Two interlock bars hang down through the underside of a breaker truck, and this part steadies their lower ends. The datum is the lock bar's axis. That bar is 6 mm wide and 10 mm fore and aft; it leans slightly as it drops 25 mm into a slotted strip 3 mm below this part. If the truck is cranked while locked, the bar pushes fore or aft with 2.5 kN. The second bar, 6 mm wide and 8 mm fore and aft, stands 79.5 mm to the right and 37.5 mm forward. It rises 6.5 mm when a 45° cam pushes its foot, and mustn't swing fore and aft. Steel walls stand 25.1 mm to the left and 95.4 mm to the right. 300 trucks a year, one each.

With the strip only 3 mm below, support this close loads the lock bar mostly in shear once it bears on the plate. I bridge the two walls with a flat S235 plate, 6 mm thick and 40 mm deep, laser cut and welded at both ends.

Taken as a simple beam, 2.5 kN gives 2,500 × 25.1 × 95.4 / 120.5 = 50 N·m. The section through the slot has 1,530 mm³, so the stress is 32 MPa.

The lock bar's slot is 10 x 14 mm. That is 2 mm of room all round, so a leaning bar can't jam. The price is that a locked bar, which leans to 0.8 mm forward of the slot's middle, must bend 1.2 mm forward or 2.8 mm aft before the plate backs it; the bar, and whatever holds it higher up, must stand that bend. The second bar stands in front of the plate, so a tongue 25.9 mm wide reaches 29.5 mm forward to it. Its slot is 8 x 8.6 mm: only 0.3 mm each way fore and aft, where the cam pushes, and 1 mm sideways.

The part in build123d (millimetres):

```python
"""Lock guide. About its slot, which backs the lock bar just above the lock strip; its tongue guides the trip bar's foot."""

import math
from build123d import *

def rel(point, origin):
    return point[0] - origin[0], point[1] - origin[1]


TRUCK_X = 142.5
PLATE = 4
LOCK_BAR_X = -117.4
LOCK_SLOT_AT, LOCK_SLOT = (LOCK_BAR_X + 3, 106.5), (10, 14)  # in plan
RIB_X = 15
FRAME_X = 38
TRIP_BAR_X = 0.1 - FRAME_X
TRIP_BAR_GUIDE = (69, 205)
TRIP_BAR_R = 4
TRIP_BAR_AT = (TRIP_BAR_X + 3, TRIP_BAR_GUIDE[0])
CUT = Mode.SUBTRACT


def across(axis, at):
    """The sketch plane square to an axis: x gives (y, z), y gives (x, z), z gives (x, y)."""
    return {"x": Plane.YZ.offset(at), "y": Plane.XZ.offset(-at), "z": Plane.XY.offset(at)}[axis]


def prism(axis, sketch, start, end, mode=Mode.ADD, taper=0):
    """Extrudes a sketch along an axis."""
    way = Vector(*[float(axis == a) for a in "xyz"]) * math.copysign(1, end - start)
    extrude(across(axis, start) * sketch, amount=abs(end - start), dir=way, taper=taper, mode=mode)


def block(xs, ys, zs, mode=Mode.ADD):
    with Locations((min(xs), min(ys), min(zs))):
        Box(abs(xs[1] - xs[0]), abs(ys[1] - ys[0]), abs(zs[1] - zs[0]), align=Align.MIN, mode=mode)


def pads(axis, points, w, h, r, start, end, mode=Mode.ADD, taper=0):
    with BuildSketch() as shapes:
        with Locations(*points):
            if 2 * r >= min(w, h):
                SlotOverall(max(w, h), min(w, h), rotation=90 * (h > w))
            elif r:
                RectangleRounded(w, h, r)
            else:
                Rectangle(w, h)
    prism(axis, shapes.sketch, start, end, mode, taper)


def windows(axis, points, w, h, r, start, end, taper=0):
    pads(axis, points, w, h, r, start, end, CUT, taper)


foot = rel(TRIP_BAR_AT, LOCK_SLOT_AT)
with BuildPart() as guide:
    block([x - LOCK_SLOT_AT[0] for x in (3 - TRUCK_X, -RIB_X - PLATE)], (-20, 20), (0, 6))
    block((foot[0] - 10, -RIB_X - PLATE - LOCK_SLOT_AT[0]), (foot[1] - 12, 0), (0, 6))
    windows("z", [(0, 0)], *LOCK_SLOT, 1, 0, 6)
    windows("z", [foot], 8, 2 * TRIP_BAR_R + 0.6, 0.5, 0, 6)

result = guide.part
```
